- Carries a soft grip on two bearings, as the turning body of a reel handle's knob.
- Datum: its lower end. Bearings 5 x 8 x 2.5 mm, lower faces at 0 and 20 mm; outer rings 7 mm inside. Pushes go into the lower bearing, pulls into the upper, by the outer rings only.
- The upper bearing is fitted from the top, after the core is on its axle.
- A fixed screw head, 5.6 mm across, ends at 25 mm.
- Foam grip glued on from 8 to 27.4 mm, bore 11.15 mm at its narrowest; its lower face is 15 mm across.
- A cap ring sits on the top end at 30 mm, with an 11.1 mm skirt bore. An M9 x 0.75 screw holds it, reaching 4.2 mm in.
- A fixed 10 mm collar lies 0.7 mm below.
- 60 N at 22.4 mm; salt water; 30,000 a year.

Light, round and threaded: I turn it from 6061-T6 aluminium bar and anodise it all over, bore included, because it holds steel bearings in salt water.

The bore between the bearings is 7.2 mm, so its two steps press on the outer rings and miss the inner ones. The seats are bored 8.03 mm and lose 0.01 mm to the coating, which leaves a slip fit. Above the upper seat the bore opens to 8.3 mm and then to the M9 thread, so an 8 mm bearing drops through. The thread is 5.4 mm deep, enough for the screw's 4.2 mm.

Outside, an 11 mm sleeve takes the foam, with two grooves 0.4 mm deep for surplus glue. A 15 mm flange supports the foam's lower face, and a smooth flare runs from it down to the 10 mm neck. The thinnest walls, round the thread and the lower seat, are about 1 mm.

The model, in CadQuery:

```python
"""Knob core. A neck that flares to the grip's flange, a grooved sleeve, two bearing seats and the cap's thread."""

import cadquery as cq

BEARING_D = 8
BEARING_W = 2.5
BEARING_SPAN = 20  # the upper one lies in the grip's widest part
SEAT_D = BEARING_D + 0.03
CORE_L, CORE_D, CORE_BORE = 30, 11, 7.2  # the bore's steps bear on the outer rings only
NECK_D, FLARE_Z, FLANGE_D, FLANGE_T, FLANGE_Z = 10, 3, 15, 1, 8
GLUE_GROOVES, GLUE_GROOVE_W, GLUE_GROOVE_D = (11, 14.5), 2, 10.2
CAP_THREAD = 9
CAP_TAP_DEPTH = 5.4
CAP_DRILL = 8.3
CAP_DRILL_DEPTH = 6.6
EDGE = 0.2  # chamfer round the outside of both ends

core = (
    cq.Workplane("XZ")
    .lineTo(NECK_D / 2 - EDGE, 0)
    .lineTo(NECK_D / 2, EDGE)
    .lineTo(NECK_D / 2, FLARE_Z)
    .tangentArcPoint((FLANGE_D / 2, FLANGE_Z - FLANGE_T), relative=False)
    .lineTo(FLANGE_D / 2, FLANGE_Z)
    .lineTo(CORE_D / 2, FLANGE_Z)
    .lineTo(CORE_D / 2, CORE_L - EDGE)
    .lineTo(CORE_D / 2 - EDGE, CORE_L)
    .lineTo(0, CORE_L)
    .close()
    .revolve(360, (0, 0, 0), (0, 1, 0))
)

for z in GLUE_GROOVES:
    groove = (
        cq.Workplane("XY", origin=(0, 0, z))
        .circle(CORE_D)
        .circle(GLUE_GROOVE_D / 2)
        .extrude(GLUE_GROOVE_W)
    )
    core = core.cut(groove)

result = (
    core.faces("<Z").workplane(origin=(0, 0, 0))
    .hole(SEAT_D, BEARING_W)
    .faces(">Z").workplane(origin=(0, 0, CORE_L))
    .cboreHole(CORE_BORE, SEAT_D, CORE_L - BEARING_SPAN)
    .faces(">Z").workplane(origin=(0, 0, CORE_L))
    .cboreHole(CAP_DRILL, CAP_THREAD, CAP_TAP_DEPTH, CAP_DRILL_DEPTH)
)
```
